A motor bends a prosthetic finger by turning this part, which draws a nut along. Heights are from the lower face of a fixed web, positive toward the finger.
- The nut is tapped M3 x 0.5 over its lowest 6 mm. Its foot travels from 4.4 to 22.7 mm.
- With the nut down, a link above it reaches down to 27.7 mm.
- A bush in the web has a 4.0 mm bore. Its flange ends at 2.0 mm, in a 6.2 mm counterbore.
- Under the web lies a thrust bearing, 4 mm bore and 4 mm high, then a gear 3 mm wide with a 3.2 mm bore and two flats 2.6 mm apart. The gear must press on the bearing.
- A grip pulls upward with 380 N, and must hold without current. A reverse push of up to 180 N must land on the flange, after about 0.25 mm of play.
- About 2,000 rpm, greased.
- 1,200 a year, four to a hand.

Everything is round about one axis, so the screw is turned in stainless 303, which cuts clean threads, and only the gear's flats are milled.

The M3 x 0.5 thread climbs at 3.4°, below the friction angle of greased metal, so the nut can't drive it back. It ends at 27.1 mm, 0.6 mm short of the link. With the nut fully up, about 4 mm is still engaged.

A 5.5 mm collar, 0.8 mm thick, starts at 2.25 mm. That gives the 0.25 mm of play and takes the reverse push. The journal is 3.95 mm through bush and bearing, and ends flush with the bearing.

The gear's seat is 2.2 mm long, shorter than the gear, so an M2.5 nut on the tail clamps the gear and not the shoulder alone. That tail is the weakest section: 380 N on 3.39 mm² is 112 MPa.

CAD program (OpenSCAD, mm):

```openscad
// Lead screw. M3 x 0.5, self-locking. A grip pulls the wheel up against the thrust bearing; a push on the finger's back sets the collar on the bush.
// The web's lower face lies at z = -52.5, and z points toward the finger.

$fn = 96;
eps = 0.01;

PLAY = 0.05;  // of running fits
LEAD_IN = 0.3;
CASE_TOP = -50;
BOND = 0.03;
GEAR_WIDTH = 3;
BEARING_BORE = 4;
BEARING_WIDTH = 4;
JOURNAL_D = BEARING_BORE - PLAY;
BUSH_FLANGE_HIGH = 0.5;
CASE_WEB = 1.5;
END_PLAY = 0.25;  // of a finger's screw, 0.1 to 0.45 as made; a spring that opens the finger pulls the screw up and keeps it taken up
PILOT_FLOOR = -1;
BEARING_TOP = CASE_TOP + PILOT_FLOOR - CASE_WEB;
GEAR_TOP = BEARING_TOP - BEARING_WIDTH;
SCREW_D = 3;
SCREW_TIP = -25.4;
COLLAR_D = 5.5;
COLLAR_HIGH = 0.8;
WHEEL_BORE = 3.2;
WHEEL_FLATS = 2.6;
WHEEL_SEAT = 2.2;
TAIL_D = 2.5;
TAIL_LENGTH = 2.4;

COLLAR_FOOT = CASE_TOP + PILOT_FLOOR + BUSH_FLANGE_HIGH + END_PLAY;
COLLAR_TOP = COLLAR_FOOT + COLLAR_HIGH;
TAIL_ROOT = GEAR_TOP - WHEEL_SEAT;
TAIL_END = GEAR_TOP - GEAR_WIDTH - TAIL_LENGTH;

LEAD_SCREW = [
    [0, SCREW_TIP],
    [SCREW_D - 0.8, SCREW_TIP],
    [SCREW_D, SCREW_TIP - 0.4],
    [SCREW_D, COLLAR_TOP],
    [COLLAR_D, COLLAR_TOP],
    [COLLAR_D, COLLAR_FOOT],
    [JOURNAL_D, COLLAR_FOOT],
    [JOURNAL_D, GEAR_TOP],
    [0, GEAR_TOP]
];

// The tail runs a little way into the journal.
SCREW_TAIL = [
    [0, TAIL_END],
    [TAIL_D - 0.6, TAIL_END],
    [TAIL_D, TAIL_END + LEAD_IN],
    [TAIL_D, TAIL_ROOT],
    [WHEEL_BORE - BOND, TAIL_ROOT + LEAD_IN],
    [WHEEL_BORE - BOND, GEAR_TOP + eps],
    [0, GEAR_TOP + eps]
];

// Revolves a profile of diameters and heights about z.
module turned(points) {
    rotate_extrude()
        polygon([for (p = points) [p[0] / 2, p[1]]]);
}

module two_flats(across, z, length) {
    for (s = [-1, 1])
        translate([s * (across - BOND + 1) / 2, 0, z + length / 2])
            cube([1, 2 * across, length + 4 * eps], center = true);
}

union() {
    turned(LEAD_SCREW);
    difference() {
        turned(SCREW_TAIL);
        two_flats(WHEEL_FLATS, TAIL_ROOT, WHEEL_SEAT);
    }
}
```
